The user of a syringe pump sets where the pusher's travel ends. Two of these parts sit on a 4 mm stainless rod beside the pusher, one for each end. The pusher meets one and shifts the rod 0.8 mm onto a switch.

Positions are from the rod's axis.
- The pusher's side passes 6.5 mm away. Its lower edge is 3.5 mm below the axis.
- The syringe holder's side is 4.5 mm away, and the part must be able to stand partly beside it.
- With the pusher fully forward, 3 mm remain between it and the holder's face. The part must not reduce that travel.
- The deck is 5.5 mm below.
- Setting: by hand, without tools, anywhere along the rod, and without marking it.
- Holding: shifting the rod against its springs takes about 2 N (two of 1.4 N/mm, over 0.8 mm), plus the switch's own small force. If a switch fails, the part should slip along the rod at about 40 N.
- Surroundings: drips, wiping with water or 70% ethanol, 4 to 40 °C.
- Needed: 1,000 a year.

The stop needs a grip on the rod and a thin finger in the pusher's path. Both come from 8 mm acetal bar: turned, milled to a tongue at one end, cross-drilled and tapped. Acetal slides easily on stainless steel and withstands water and ethanol.

The 8 mm body clears the holder's side by 0.5 mm and the deck by 1.5 mm. Its tongue reaches 9 mm from the rod's axis, so it overlaps the pusher by 2.5 mm. At 3 mm thick, the tongue just fits the space left in front of the holder; a thicker one would cost travel.

The rod's hole is 4.1 mm. An M4 thread runs into it from the other end for a nylon thumbscrew, which doesn't mark the rod. Tightened to 100 N mm, the screw presses with 100 / (0.2 x 4) = 125 N. At a friction of 0.15 on both sides of the rod, the stop slips at 38 N, which is to be tested.

At 40 N, 3.75 mm from its root, the tongue sees 40 x 3.75 / (7.4 x 3² / 6) = 14 MPa, well within acetal's strength.

The model, in OpenSCAD:

```openscad
// Limit stop, drawn standing on its tongue. The origin is on the rod's axis and the rod runs along y.
// In the pump the stop lies level, with z pointing away from the pusher.

$fn = 96;

LIMIT_HOLE = 4.1;
STOP_D = 8;
STOP_FROM = -4;
STOP_TO = 7.5;
NOSE_T = 3;
NOSE_L = 5;
eps = 0.01;

tip = STOP_FROM - NOSE_L;

// A round piece about z, from [diameter, z] corners.
module turned(profile) {
    rotate_extrude()
        polygon([for (p = profile) [p[0] / 2, p[1]]]);
}

difference() {
    turned([[0, tip], [STOP_D, tip], [STOP_D, STOP_TO - 0.4], [STOP_D - 0.8, STOP_TO], [0, STOP_TO]]);

    // tongue that the pusher meets
    for (side = [-1, 1])
        translate([0, side * (NOSE_T + STOP_D) / 2, STOP_FROM - (NOSE_L + eps) / 2])
            cube([STOP_D, STOP_D, NOSE_L + eps], center = true);

    rotate([-90, 0, 0])
        cylinder(d = LIMIT_HOLE, h = STOP_D + 2, center = true);

    cylinder(r = 2, h = STOP_TO + eps);
}
```
